A motor's encoder needs a cover that also carries its cable socket. The cover is taken off in repair shops, with the encoder still plugged in.

Datum: the rear shield's back face, z = 0, with the motor on the +z side, top = +y. The shield has a register of 67.9 mm, 7 long, with an O-ring, and four M4 threads at radius 44, 45°. The encoder is 40 across, its wings reach radius 28.5, its wires loop at radius 29.5, and its back is at z = −31.

The socket's flange is 39 mm square, with M3 screws 31 apart, centred at z = −24, its seat 61 above the axis. Below the flange it has a tail 27 across and 5 deep, with solder cups 4 deeper. Its gasket is 1.5 thick, to be squeezed to 1.2, with the flange landing on metal.

You have 60 mm behind the shield. IP65, about 110 °C, 5,000 a year.

The cover is an A380 die casting: a drafted cup with a 3 mm end wall, and a block on top for the socket. A core along the axis forms the 64.4 mm room, which clears the wire loop. A slide from above forms the well under the socket. The well is a cross, so a post stays in each corner for an M3 thread.

The socket's flange sets the length of 43 mm, and stands 0.5 over its end. Its seat is milled 1.2 deep between two side rails. The screws pull the flange down on the rails, which fixes the gasket's squeeze at 20 %. A pocket from the joint side lightens the block.

The mouth is bored to 68 with a 15° ramp, so the O-ring is squeezed in and not cut. A 76 mm square foot takes the four M4 screws. The O-ring holds the cover even with the screws out, so two notches 1.5 deep under the foot take a screwdriver.

CAD program (CadQuery, mm):

```python
"""Encoder cover."""

import math
import cadquery as cq

FRAME = 130
DRAFT_OUT, DRAFT_IN = 1.5, 3
STOCK = 0.6  # on faces that are machined
CAST_R = 1.2
WALL = 3
THREAD = {3: (0.5, 2.5, 3.4), 4: (0.7, 3.3, 4.5), 5: (0.8, 4.2, 5.5), 6: (1, 5, 6.6)}
DRILL_POINT = 140
COVER_REGISTER_D = 68
REGISTER_L = 7
RAMP_L, RAMP_H = 2, 0.55  # the 15 degree mouth of a bore that an O-ring enters
FLANGE_T = 14
HOUSING_L = 146
REAR_Z = -FLANGE_T - HOUSING_L
SHIELD_T = 5
COVER_Z = REAR_Z - SHIELD_T
COVER_D, COVER_L, COVER_EDGE_R = 71, 43, 2
COVER_ROOM_D, COVER_FOOT, COVER_FOOT_T, COVER_SCREW_R = 64.4, 76, 4, 44
PRY_W, PRY_DEEP, PRY_AT = 8, 1.5, 16  # two notches under the foot take a screwdriver
SEAT_W, SEAT_Y = 39, 61
WELL_HALF, WELL_POST = 16, 12.4
SOCKET_SQUARE = 39
SOCKET_PITCH = 31
ENCODER_SOCKET_Z = -189
GASKET_SET = 1.2
RAIL_W = 1.2
SOCKET_BED = SOCKET_SQUARE / 2 - RAIL_W  # from the middle to a rail


def lean(height, degrees):
    return abs(height) * math.tan(math.radians(degrees))


def both_sides(corners):
    """Corners on one side of the x axis, and back along the other."""
    return [*corners, *[(x, -y) for x, y in corners[::-1]]]


def turned(corners):
    """A body of revolution about z from corners (r, z)."""
    return cq.Workplane("XZ").polyline(corners).close().revolve(360, (0, 0, 0), (0, 1, 0))


def tapped(size, depth, drill_depth):
    """A blind thread with its tap drill, from z = 0 downward."""
    r, drill_r = size / 2, THREAD[size][1] / 2
    point = lean(drill_r, 90 - DRILL_POINT / 2)
    return turned([(0, 0), (r, 0), (r, -depth), (drill_r, -depth), (drill_r, -drill_depth), (0, -drill_depth - point)])


SOCKET_HOLES = [(x * SOCKET_PITCH / 2, y * SOCKET_PITCH / 2) for x, y in ((1, 1), (-1, 1), (-1, -1), (1, -1))]
SEAT_AT = ENCODER_SOCKET_Z - COVER_Z
SEAT_THREAD, SEAT_DRILL = 6.5, 8.5  # from the floor of the gasket's bed
SEAT_POCKET, SEAT_POCKET_Y, SEAT_POCKET_DEEP = (34, 20), 46.5, 5.3  # lightens the seat
PRY_NOTCHES = [(COVER_FOOT / 2, -PRY_AT), (-COVER_FOOT / 2, PRY_AT)]
COVER_BORE = [(COVER_REGISTER_D / 2 + RAMP_H, 0), (COVER_REGISTER_D / 2, -RAMP_L), (COVER_REGISTER_D / 2, -REGISTER_L - 0.3), (COVER_ROOM_D / 2 + 0.4, -REGISTER_L - 1.7)]


def well_outline(half, post):
    """The room under a socket: a cross, which leaves a post in each corner for the screws."""
    side = [(half, post), (post, post), (post, half), (-post, half), (-post, post), (-half, post)]
    return cq.Sketch().polygon([*both_sides(side), side[0]]).vertices().fillet(CAST_R)


def socket_well():
    """The room under the encoder socket, which a slide forms along y."""
    levels = [(y, math.copysign(lean(SEAT_Y - y, 2), SEAT_Y - y)) for y in (COVER_ROOM_D / 2 - 8, SEAT_Y + COVER_L)]
    sections = [well_outline(WELL_HALF - d, WELL_POST - d).moved(cq.Location(cq.Vector(0, 0, -y))) for y, d in levels]
    return cq.Workplane("XZ", origin=(0, 0, SEAT_AT)).placeSketch(*sections).loft(ruled=True)


def cover_room():
    """The inside, which the core forms along z."""
    floor = WALL - COVER_L
    room = turned([(0, STOCK), (COVER_ROOM_D / 2 + lean(floor, DRAFT_OUT), STOCK), (COVER_ROOM_D / 2, floor), (0, floor)])
    return room.faces("<Z").edges().fillet(CAST_R)


def seat_outline(w, top, z):
    low = COVER_D / 4
    corners = [(-w, low), (w, low), (w, top), (-w, top), (-w, low)]
    return cq.Sketch().polygon(corners).vertices(">Y").fillet(1.5).moved(cq.Location(cq.Vector(0, 0, z)))


def cover_casting():
    grow = lean(COVER_L + STOCK, DRAFT_OUT)
    shell = (
        turned([(0, STOCK), (COVER_D / 2 + grow, STOCK), (COVER_D / 2, -COVER_L), (0, -COVER_L)])
        .faces("<Z").edges().fillet(COVER_EDGE_R)
    )
    # the foot
    foot = (
        cq.Workplane("XY", origin=(0, 0, STOCK))
        .placeSketch(cq.Sketch().rect(COVER_FOOT, COVER_FOOT).vertices().fillet(6.5))
        .extrude(-COVER_FOOT_T - STOCK, taper=DRAFT_OUT)
    )
    # the socket's seat
    seat = (
        cq.Workplane("XY")
        .placeSketch(
            seat_outline(SEAT_W / 2 + grow, SEAT_Y + STOCK + grow, STOCK),
            seat_outline(SEAT_W / 2, SEAT_Y + STOCK, -COVER_L),
        )
        .loft(ruled=True)
    )
    pocket = (
        cq.Workplane("XY", origin=(0, SEAT_POCKET_Y, STOCK))
        .placeSketch(cq.Sketch().rect(*SEAT_POCKET).vertices().fillet(3))
        .extrude(-SEAT_POCKET_DEEP, taper=DRAFT_IN + 2)
    )
    return shell.union(foot).union(seat).cut(cover_room()).cut(socket_well()).cut(pocket)


cover = (
    cover_casting()
    .cut(turned([(0, 1), (FRAME, 1), (FRAME, 0), *COVER_BORE, (0, COVER_BORE[-1][1])]))
    .cut(cq.Workplane("XY").box(FRAME, FRAME, FRAME, centered=(True, False, True)).translate((0, SEAT_Y, 0)))
    .cut(cq.Workplane("XY").box(2 * SOCKET_BED, 2 * GASKET_SET, FRAME).translate((0, SEAT_Y, SEAT_AT)))
    .copyWorkplane(cq.Workplane("XY"))
    .polarArray(COVER_SCREW_R, 45, 360, 4)
    .hole(THREAD[4][2])
    .pushPoints(PRY_NOTCHES)
    .circle(PRY_W / 2)
    .cutBlind(-PRY_DEEP)
)

seat_hole = tapped(3, SEAT_THREAD, SEAT_DRILL).rotate((0, 0, 0), (1, 0, 0), -90)
for x, z in SOCKET_HOLES:
    cover = cover.cut(seat_hole.translate((x, SEAT_Y - GASKET_SET, SEAT_AT + z)))

result = cover
```
